- A one-way valve for the second stage of an air ejector. It lets air in through four side windows at a slight pressure difference, and shuts them against up to 850 mbar.
- Datum: z along the ejector's axis.
- Windows: 3.5 mm, centred at z = 23.3 mm, in the wall of a tapered bore: 8.6 mm wide at z = 17, 7.6 mm at z = 27, narrowing from z = 27.3 to a 5.2 mm throat. Air enters from outside the bore.
- Inner nozzle: a groove of 6 mm diameter from z = 17 to 18.5, then a 7.2 mm collar 0.8 mm long, then a 5.2 mm neck.
- It is pushed on by hand from the neck's end and must stay put.
- 0 to 50 °C, with some oil mist. One per ejector, 1,000 a year.

Opening at a slight pressure needs a thin, soft skin, so the flap is a sleeve pressed from silicone with a wall of 0.5 mm.

Its outside is the same cone as the bore, 8.6 to 7.6 mm. A straight sleeve would rub along its seat; this one touches it only as it comes home. When the second stage draws, the sleeve folds in toward the neck, 0.7 mm away at the free end.

It reaches z = 27, about 2 mm past the windows, and so laps them all round. Shut against 850 mbar, the skin over a window sees a shear of only 0.085 × 3.5 / (4 × 0.5) = 0.15 MPa.

The root is a solid bead 1.5 mm long. Its 5.8 mm hole grips the 6 mm groove, and the 7.2 mm collar keeps it from sliding off.

CAD program (build123d, mm):

```python
"""Stage flap. A tapered rubber sleeve over the second stage's windows, buttoned behind the mixer's collar: it folds inward while that stage draws."""

from build123d import *

MIXER_SPIGOT = 17
STAGE_SEAT = [(8.6, MIXER_SPIGOT), (7.6, 27)]  # diameter, place: a cone, which the flap meets only as it comes home
STAGE_WALL = 0.5
STAGE_BEAD = (6, 1.5)


def section(points):
    """A half section (radius, z), to be revolved about z."""
    with BuildSketch(Plane.XZ) as half:
        with BuildLine():
            Polyline(*points, close=True)
        make_face()
    return half.sketch


STAGE_BEAD_TO = MIXER_SPIGOT + STAGE_BEAD[1]

(wide, start), (narrow, end) = STAGE_SEAT
at_bead = wide + (narrow - wide) * STAGE_BEAD[1] / (end - start)
with BuildPart() as flap:
    revolve(section([(STAGE_BEAD[0] / 2 - 0.1, start), (wide / 2, start), (narrow / 2, end), (narrow / 2 - STAGE_WALL, end),
                     (at_bead / 2 - STAGE_WALL, STAGE_BEAD_TO), (STAGE_BEAD[0] / 2 - 0.1, STAGE_BEAD_TO)]), Axis.Z)

result = flap.part
```
